Mount a snap-in rocker switch at the edge of a robot's floor plate, facing outward, so that its rim doesn't stand out past the plate.

Heights are from the plate's top, distances inward from its edge. The switch has a rim of 31 x 25 mm, 2.2 mm thick, long side level, and a body 17 mm deep. It snaps into panels 0.8 to 3 mm thick. The cut-out is 28.5 x 22 mm, and 0.2 mm longer in panels over 1.5 mm. A 3.2 mm slot runs parallel to the edge, 12.5 mm in. A deck lies 40 mm up. A thumb may press with 50 N. 100 a year.

A bent angle does this with one sheet: the upright is the switch panel, and the foot bolts to the slot. I use 2.28 mm 5052-H32, laser-cut and bent once. It is within the range that the switch snaps into, but over 1.5 mm, so the cut-out is 28.7 x 22 mm.

The two bolt holes lie 10 mm behind the upright's face. With the slot 12.5 mm in, the face stands 2.5 mm inside the plate's edge, and the 2.2 mm rim ends just short of it. The holes are 26 mm apart, and the slot lets the bracket be set sideways.

The upright is 38 mm wide and 38 mm high, 2 mm under the deck. The cut-out is centred 22 mm up, so the switch body passes above the nuts on the foot.

The weakest sections are the two 4.65 mm posts beside the cut-out. A rocker is pressed at its end, so I let one post take all of the 50 N, 11 mm above its lower end: about 140 MPa, against a yield of 193.

The model, in CadQuery:

```python
"""Switch bracket."""

import cadquery as cq

SHEET = 2.28  # plates and brackets
BEND_R = SHEET
M3_HOLE = 3.3
LONG_SLOTS = {60: 65, 70: 75}  # slots parallel to the plate's edge; distance from the robot's centre: half length
INNER_ROW, OUTER_ROW = LONG_SLOTS
BRACKET_FILLET = 4
PANEL_X = 80  # robot's centre to the upright's outer face; the plate's edge is at 82.5
PANEL_W = 38
PANEL_H = 38
PANEL_FOOT = 16
PANEL_BOLT_PITCH = 26
SWITCH_CUT_L = 28.5
SWITCH_CUT_W = 22
SWITCH_UP, PANEL_CUT_L = 22, SWITCH_CUT_L + 0.2  # the cut-out is longer in sheet over 1.5


def bent_angle(width, foot, height):
    """A strip bent square: the foot lies on z = 0 toward -x, the upright's outer face on x = 0."""
    return (
        cq.Workplane("XZ")
        .moveTo(-foot, 0)
        .lineTo(-(BEND_R + SHEET), 0)
        .tangentArcPoint((0, BEND_R + SHEET), relative=False)
        .lineTo(0, height)
        .lineTo(-SHEET, height)
        .lineTo(-SHEET, SHEET + BEND_R)
        .tangentArcPoint((-SHEET - BEND_R, SHEET), relative=False)
        .lineTo(-foot, SHEET)
        .close()
        .extrude(width / 2, both=True)
        .edges("(|X and >Z) or (|Z and <X)")
        .fillet(BRACKET_FILLET)
    )


bolt_holes = (
    cq.Workplane("XY", origin=(OUTER_ROW - PANEL_X, 0, 0))
    .rarray(1, PANEL_BOLT_PITCH, 1, 2)
    .circle(M3_HOLE / 2)
    .extrude(SHEET)
)
switch_cut = (
    cq.Workplane("YZ")
    .center(0, SWITCH_UP)
    .rect(PANEL_CUT_L, SWITCH_CUT_W)
    .extrude(-SHEET)
)

result = bent_angle(PANEL_W, PANEL_FOOT, PANEL_H).cut(bolt_holes).cut(switch_cut)
```
